A cart that carries a combat robot has two cross-members under its deck, with facing sides 623 mm apart, and wants a member along each edge to keep them square, two in all each year. The cross-members stand from 143 to 193 mm above the ground; the deck's underside is at 193 mm, and the bend of its side skirt has to be cleared by 2 mm below that. If the deck sags, it may press on each long member with 500 N at 220 mm and again at 526 mm from one end.

The member sees light bending and the racking of two cross-members, which asks for a closed section with broad ends to weld. Square tube of 40 × 2 mm in mild steel does both, and needs one saw cut at each end.

With its top at 191 mm it clears the skirt's bend, and its underside at 151 mm stays within the height of the cross-members. Deck and skirt hide its top and outer side, so each end is welded along the bottom and the inner side.

I saw it to 622.8 mm, so that it drops into the 623 mm gap without forcing the cross-members apart.

If the deck settles on it, the near end carries 500 × (403 + 97) / 623 = 401 N, and bending reaches 401 × 0.22 = 88 N m. The stress is about 88,000 / 3,500 mm³ = 25 MPa. It has no holes, since everything is welded.

The model, in FreeCAD:

```python
"""Deck stringer. It lies along x; the origin is at its middle, 171 mm above the ground."""

import FreeCAD as App
import Part
from FreeCAD import Vector

BOLSTER_XS = (-428, 305)
BOLSTER_W = 110
BRACE, BRACE_WALL = 40, 2

STRINGER_L = (BOLSTER_XS[1] - BOLSTER_W / 2) - (BOLSTER_XS[0] + BOLSTER_W / 2) - 0.2
length = STRINGER_L
side = BRACE
wall = BRACE_WALL


def rounded_bar(width, radius):
    bar = Part.makeBox(length, width, width, Vector(-length / 2, -width / 2, -width / 2))
    long_edges = [e for e in bar.Edges if e.BoundBox.XLength > length / 2]
    return bar.makeFillet(radius, long_edges)


result = rounded_bar(side, 2 * wall).cut(rounded_bar(side - 2 * wall, wall))
Part.show(result)
```
